- The middle of an electric robot gripper, between its mounting plate and its jaw guide; it surrounds the gear motor.
- Datum: motor axis at the underside, z up.
- Jaw guide below: 50 x 28 mm, carries the motor. Its M2.5 screws at (±18, ±10.8) enter 4.5 mm.
- Motor: Ø22, standing to z = 46, with its leads on top.
- Mounting plate on top: M3 screws at (±20, ±5) enter 6.5 mm; Ø3 pins at (23, 10) and (-26, 10) enter 5 mm.
- Electronics cover on the plane y = -14: 61.5 x 56 mm, centred at x = -4.25, with M2.5 screws at x = -31 and 22.5, z = 5 and 52, which enter 5 mm. The motor's leads must reach it.
- Height: at most 65 mm.
- Load: 30 N sideways, about 120 mm below the top face.
- 400 a year.

The neighbours ask for threads on three faces and a deep hole for the motor. A solid block of aluminium 6061, milled, drilled and anodised, gives all of that in one piece.

It is 61.5 mm long, as the cover is, and 28 mm wide, as the guide is. At 57 mm high it leaves 11 mm over the motor for the leads to turn. They pass to the cover through a Ø8 hole, 10 mm below the top.

The motor's bore is Ø23 and goes right through. It leaves 0.5 mm round the motor, which the guide already locates; a closer bore would fight that. Between the bore and the flat sides 2.5 mm of wall is left.

The load makes 30 × 0.12 = 3.6 Nm at the top. Tipping over the long edge, the worst M3 screw takes about 80 N, so 8 mm deep threads in aluminium are ample. Two reamed holes take the pins. The two ends stay plain, as holes there would serve no neighbour.

The model, in CadQuery:

```python
"""Gripper body. z = 0 is the underside of the jaw guide, 17.5 mm below the body's own."""

import cadquery as cq

BODY_H = 57
GUIDE_H = 17.5
BODY_X = (-35, 26.5)
BODY_W = 28
MOTOR_R = 11
METRIC = {2.5: 0.45, 3: 0.5}  # thread pitches


def drill(places, d, depth, pitch=0):
    """Cutters for like holes. Each place lies at a mouth, with z pointing out of the metal.

    A tap drill goes three pitches past its thread.
    """
    core, end = (d - pitch) / 2, depth + 3 * pitch
    profile = [(0, 0), (d / 2, 0), (d / 2, -depth)]
    if pitch:
        profile += [(core, -depth), (core, -end)]
    profile.append((0, -end - 0.6 * core))
    cutter = cq.Workplane("XZ").polyline(profile).close().revolve(360, (0, 0, 0), (0, 1, 0)).val()
    return places.eachpoint(lambda loc: cutter.moved(loc), True)


def tapped(places, m, depth):
    return drill(places, m, depth, METRIC[m])


LOWER_DOWELS = [(23, 10), (-26, 10)]
BODY_TOP, BODY_MID = GUIDE_H + BODY_H, (BODY_X[0] + BODY_X[1]) / 2
COVER_SIZE = (BODY_X[1] - BODY_X[0], BODY_H - 1)

top = cq.Workplane("XY", origin=(0, 0, BODY_TOP))
bottom = cq.Workplane(cq.Plane(origin=(0, 0, GUIDE_H), xDir=(1, 0, 0), normal=(0, 0, -1)))
cover = cq.Workplane("XZ", origin=(BODY_MID, -BODY_W / 2, GUIDE_H + BODY_H / 2))
front = cq.Workplane("XZ", origin=(0, -BODY_W / 2, BODY_TOP - 10))

body = (
    cq.Workplane("XY", origin=(BODY_MID, 0, GUIDE_H))
    .box(BODY_X[1] - BODY_X[0], BODY_W, BODY_H, centered=(True, True, False))
    .edges("|Z")
    .fillet(1)
    .cut(top.circle(MOTOR_R + 0.5).extrude(-BODY_H))
)

body = (
    body.cut(tapped(top.rarray(40, 10, 2, 2), 3, 8))
    .cut(drill(top.pushPoints(LOWER_DOWELS), 3.03, 6))
    .cut(tapped(bottom.rarray(36, 21.6, 2, 2), 2.5, 5.5))  # the jaw guide's screws
)

body = (
    body.cut(tapped(cover.rarray(COVER_SIZE[0] - 8, COVER_SIZE[1] - 9, 2, 2), 2.5, 6))
    .cut(drill(front.pushPoints([(0, 0)]), 8, 5))  # way for the motor's leads
)

result = body
```
